Job: the stationary contact of one pole in a 400 A breaker that must also break 36 kA at 415 V.

Measure from the contact's centre.
- It sits on a flat of silver-plated copper bar, 31.75 mm wide, that ends 7 mm beyond the centre and runs back 10 mm the other way.
- The moving contact is 7.8 mm wide and 12 mm long along the bar. It lands centred, with 35 N at touch and 38 N fully closed.
- A steel arc runner, 1.9 mm thick, lies on the same flat. Its fork leaves a slot 10.4 mm wide, closed 6.2 mm beyond the centre, with 1 mm inside corners.

The contacts must meet each other, never the runner. The joint to the bar carries the full current for life, 5,000 operations, and contacts are not replaced. Silver-tungsten is not available to us. Quantity: 180,000 a year.

Without silver-tungsten, I choose silver tin oxide, which resists welding and conducts well. Whether it survives 36 kA is for the type test to show.

The plan is 10 × 12 mm. The width leaves 0.2 mm to the fork on each side and 1.1 mm beyond the moving contact, so a little sideways play in the arm costs no contact area. The shared face is 7.8 × 12 = 94 mm², or 4.3 A/mm² at 400 A. The 1 mm corner radii match the fork's.

At 2.5 mm thick, the tip stands 0.6 mm above the runner, so the contacts still meet on silver after some wear.

It is a plain flat block, which suits pressing from powder and sintering. The oxide does not take braze well, so the piece gets a 0.3 mm back of fine silver, pressed and sintered with it and counted in the 2.5 mm, before it is brazed to the bar. A plated film of some 20 µm could dissolve in the molten braze and leave the joint on bare oxide.

The model, in CadQuery:

```python
"""Fixed tip."""

import cadquery as cq

TIP_T = 2.5
TIP_HALF = 6

result = (
    cq.Workplane("XY")
    .rect(10, 2 * TIP_HALF)
    .extrude(TIP_T)
    .edges("|Z")
    .fillet(1)
)
```
